Between uses, a small push-on cap keeps a reagent dispenser's spout from dripping and drying. Heights are from the end of the downward-pointing spout tube.

- Tube: 5 mm outside. From 2 mm above its end it swells to 5.3 mm, because a nozzle is pressed inside.
- Nozzle: projects 5.5 mm below the tube and tapers from 4.1 to 3.2 mm.
- Tether: an eye 8.1 mm in diameter and 1.2 mm thick, from 3.5 to 4.7 mm height. The cap must button into it and stay there.
- The spout's cover begins 7 mm above the tube's end.
- Pulls off with about 12 N, and must come free within 2 mm.
- Must stay on if the pump is pressed by mistake, at 1.2 bar.
- Touches acids, ethanol and bleach; sterilised at 121 °C.
- Quantity: 20,000 a year.

Grip and seal both come from one narrow band, 4.9 mm in diameter on the 5 mm tube. It is 0.5 mm high and ends 1.5 mm above the tube's end. It therefore stays below the swollen part, and lets go after 1.5 mm of pull.

A shoulder stops the tube's end, so the band always lands in the same place. Below it, the bore clears the nozzle and leaves 4 mm under the tip. Pressing the pump at 1.2 bar pushes with 0.12 × 19.6 = 2.4 N, well under the 12 N intended. That grip is to be tested.

A groove 8 mm in diameter and 1.5 mm high takes the tether's eye. The 8.7 mm bead above it is sloped, so it buttons through the 8.1 mm hole.

The cap is PP, which bears the reagents and gives enough to strip off its moulding core. Two mould splits form the groove. The outside tapers to 7.4 mm at the closed end.

The part in OpenSCAD (millimetres):

```openscad
// Closure cap. A narrow parallel band seals and grips on the tube, whose end stops on a shoulder.
// Drawn upward from its closed end at z = 0; the tube's end, the brief's datum, lies at z = 11.5.
// CAP_Z, TIP_Z and TETHER_Z are heights above the bench that the dispenser stands on.

$fn = 96;

WALL = 2;
TUBE_D = 5;
TIP_Z = 250;
NOZZLE_D = 4.1;
CAP_TIGHT = 0.1;
CAP_BAND = 1.5;
CAP_Z = 238.5;
CAP_H = 17;
CAP_R = 4.6;
CAP_TIP_R = 3.7;
CAP_NECK_R = 4;
TETHER_Z = 253.5;
TETHER_T = 1.2;

neck = TETHER_Z - CAP_Z;
tip = TIP_Z - CAP_Z;
r = (TUBE_D - CAP_TIGHT) / 2;
bead = neck + TETHER_T + 0.2;

function xy(p) = [p[0], p[1]];
function unit(v) = v / norm(v);

// Arc of the given radius in the corner p between its neighbours a and b.
function fillet(a, p, b, radius) =
    let (
        u = unit(a - p),
        v = unit(b - p),
        half = acos(u * v) / 2,
        centre = p + unit(u + v) * radius / sin(half),
        start = p + u * radius / tan(half) - centre,
        from = atan2(start[1], start[0]),
        sweep = -sign(cross(u, v)) * (180 - 2 * half),
        steps = ceil($fn / 4)
    )
    [for (i = [0 : steps])
        centre + radius * [cos(from + sweep * i / steps), sin(from + sweep * i / steps)]];

// An outline through [x, y] or [x, y, corner radius] points.
module outline(points) {
    n = len(points);
    polygon([
        for (i = [0 : n - 1])
            each len(points[i]) == 3
                ? fillet(xy(points[(i + n - 1) % n]), xy(points[i]), xy(points[(i + 1) % n]), points[i][2])
                : [points[i]]
    ]);
}

// Revolves an outline of [radius, height] points.
module spin(points) {
    rotate_extrude() outline(points);
}

spin([
    [0, 0],
    [CAP_TIP_R, 0, 1],
    [CAP_R, neck - 0.1],
    [CAP_NECK_R, neck - 0.1],
    [CAP_NECK_R, bead],
    [CAP_NECK_R + 0.35, bead],
    [CAP_NECK_R - 0.3, CAP_H],
    [r + 0.6, CAP_H],
    [r + 0.3, tip + CAP_BAND + 0.8],
    [r, tip + CAP_BAND],
    [r, tip + CAP_BAND - 0.5],
    [r + 0.12, tip + 0.6],
    [r + 0.12, tip],
    [NOZZLE_D / 2 + 0.1, tip],
    [NOZZLE_D / 2 - 0.1, WALL, 0.5],
    [0, WALL]
]);
```
